In a small toy gearbox, the motor's shaft lies at a right angle to the other axles. This gear turns the drive through that corner and passes it on.

Datum: the point where the motor's axis meets this gear's axle; a runs along the axle, in mm.
- Axle: steel, 1.5 round, fixed. Bosses limit the gear at a = -4.15 and +5.15.
- Motor pinion: PA6, 10 teeth, module 0.5, 20°, shift +0.3, tip 6.2; it lies 4.9 to 9.7 from the axle. Reduction here: 2.8 to 1.
- Next wheel: PA6, 32 teeth, module 0.5, shift -0.3, axle 10.75 away, face from a = -0.1 to 1.3. Reduction: 32 to 11.
- Another wheel's rim passes 2.4 from the axle between a = -4.5 and -3.1.
- A fixed pad, 2.4 round, stands 7.5 from the axle toward the motor, with its face at a = 4.8, to back this gear's rim.
- Torque at stall 0.85 mN·m; up to 400 r/min; greased.
- 100,000 a year, and very little friction: the motor runs on a solar panel.

A 2.8 reduction from ten teeth needs 28 crown teeth. They stand on a disc 16.2 mm across, between 7 and 8 mm from the axle, well inside the pinion's length. At its inner and outer ends each tooth has the shape of the rack that rolls with the pinion there.

On the same piece an 11-tooth pinion runs from a = -0.7 to 3.25 and covers the next wheel's whole face. Beyond it the body shrinks to a 3.2 mm hub, which passes the other wheel's rim with 0.8 mm to spare. This long hub gives a 9.1 mm bore, so the disc stays square although the motor pushes at its rim.

The load is small: 0.85 / 2.75 = 0.3 N at the pinion's teeth. Friction therefore chooses the material. Acetal slides well on steel and on PA6, and moulds accurately. The gate sits in a dimple in the disc's back, where its scar can't rub.

The part in build123d (millimetres):

```python
"""Crown gear; z is the brief's a. It is drawn 0.05 short of the boss at +5.15, toward which the teeth push it; the long hub keeps it square."""

from math import acos, cos, degrees, pi, radians, sin, tan
from build123d import *

GEAR_PLAY = 0.1
LEAD, FINE_LEAD = 0.3, 0.15  # lead-in chamfers
DRAFT = 1
FINE_DRAFT = 0.6
DIMPLE_R, DIMPLE_D, DIMPLE_DEPTH = 5.2, 1.8, 0.3  # sinks the scar of a gate below a gear's face
MOTOR_TEETH = 10
CROWN_TEETH = 28
PINION_TEETH = 11
FINE_MODULE, SHIFT, PINION_ADDENDUM, FINE_BACKLASH = 0.5, 0.3, 0.9, 0.1  # contact ratio 1.4 as drawn, and 1.1 with all play taken up
AXLE_D = 1.5
GEAR_HUB_D = 3.2
CROWN_DISC = (3.25, 4.6)
CROWN_FACE = 1
CROWN_PINION_END = -0.7
CROWN_ENDS = (-4, 5.1)


def polar(radius, angle, centre=(0, 0)):
    return centre[0] + radius * cos(radians(angle)), centre[1] + radius * sin(radians(angle))


def turned(*profile):
    """A round body from its (radius, z) outline."""
    with BuildPart() as body:
        with BuildSketch(Plane.XZ):
            Polygon(*profile, align=None)
        revolve(axis=Axis.Z)
    return body.part


def slope(depth, draft=FINE_DRAFT):
    return abs(depth) * tan(radians(draft))


def bore(d, z0, z1, lead=LEAD):
    """The room of a short hole with a lead-in at both mouths."""
    return turned((0, z0), (d / 2 + lead, z0), (d / 2, z0 + lead), (d / 2, z1 - lead), (d / 2 + lead, z1), (0, z1))


def boss(d, root, tip, draft=DRAFT):
    """A drafted boss, d across at its root."""
    return turned((0, root), (d / 2, root), (d / 2 - slope(tip - root, draft), tip), (0, tip))


def flank(module, teeth, shift, backlash, radius):
    """Half the angle that an involute tooth of 20 degrees takes at this radius."""
    involute = lambda angle: tan(angle) - angle
    pressure, pitch = radians(20), module * teeth / 2
    thickness = module * (pi / 2 + 2 * shift * tan(pressure)) - backlash / 2
    return degrees(thickness / (2 * pitch) + involute(pressure) - involute(acos(min(1, pitch * cos(pressure) / radius))))


def gear_outline(module, teeth, backlash, shift=0, addendum=1, turn=0):
    """A spur gear with a tooth on +x, or turned from there."""
    pitch = module * teeth / 2
    root, tip = pitch + module * (shift - 1.25), pitch + module * (shift + addendum)
    start = max(root, pitch * cos(radians(20)))
    radii = [start, start + 0.45 * (tip - start), tip]
    half = [flank(module, teeth, shift, backlash, r) for r in radii]
    with BuildLine() as tooth:
        for way in (-1, 1):
            ThreePointArc(*[polar(r, way * h) for r, h in zip(radii, half)])
            if start > root:
                Line(polar(root, way * half[0]), polar(start, way * half[0]))
        Line(polar(tip, -half[-1]), polar(tip, half[-1]))
        Line(polar(root, half[0]), polar(root, 360 / teeth - half[0]))
    with BuildSketch() as outline:
        make_face([edge.rotate(Axis.Z, turn + k * 360 / teeth) for k in range(teeth) for edge in tooth.edges()])
    return outline.sketch


def pinion_teeth(teeth, z0, z1):
    return extrude(Plane.XY.offset(z0) * gear_outline(FINE_MODULE, teeth, FINE_BACKLASH, SHIFT, PINION_ADDENDUM), z1 - z0, dir=(0, 0, 1), mode=Mode.PRIVATE)


def gate_dimple(z):
    """The room of the dimple in a wheel's upper face."""
    with BuildPart() as dimple:
        with Locations((DIMPLE_R, 0)):
            add(boss(DIMPLE_D, z, z - DIMPLE_DEPTH, 30))
    return dimple.part


def crown_tooth_section(radius):
    """At each radius a crown tooth is the rack that rolls with the motor pinion there."""
    rolling = radius * MOTOR_TEETH / CROWN_TEETH
    lean = tan(acos(FINE_MODULE * MOTOR_TEETH / 2 * cos(radians(20)) / rolling))
    half = rolling * radians(180 / MOTOR_TEETH - flank(FINE_MODULE, MOTOR_TEETH, SHIFT, -FINE_BACKLASH, rolling))
    root, tip = CROWN_DISC[0], FINE_MODULE * (MOTOR_TEETH / 2 + SHIFT - 1)
    with BuildSketch(Plane.YZ.offset(radius)) as section:
        foot, top = half + (root - rolling) * lean, half + (tip - rolling) * lean
        Polygon((-top, tip), (top, tip), (foot, root), (-foot, root), align=None)
    return section.sketch


inner = FINE_MODULE * CROWN_TEETH / 2
with BuildPart() as tooth:
    loft([crown_tooth_section(inner), crown_tooth_section(inner + CROWN_FACE)], ruled=True)
with BuildPart() as gear:
    add(boss(2 * (inner + CROWN_FACE + 0.1), *CROWN_DISC))
    with PolarLocations(0, CROWN_TEETH):
        add(tooth.part)
    add(pinion_teeth(PINION_TEETH, CROWN_PINION_END, CROWN_DISC[0]))
    add(boss(GEAR_HUB_D, CROWN_PINION_END, CROWN_ENDS[0], FINE_DRAFT))
    add(boss(GEAR_HUB_D, CROWN_DISC[1], CROWN_ENDS[1]))
    add(bore(AXLE_D + GEAR_PLAY, *CROWN_ENDS, FINE_LEAD), mode=Mode.SUBTRACT)
    add(gate_dimple(CROWN_DISC[1]), mode=Mode.SUBTRACT)

result = gear.part
```
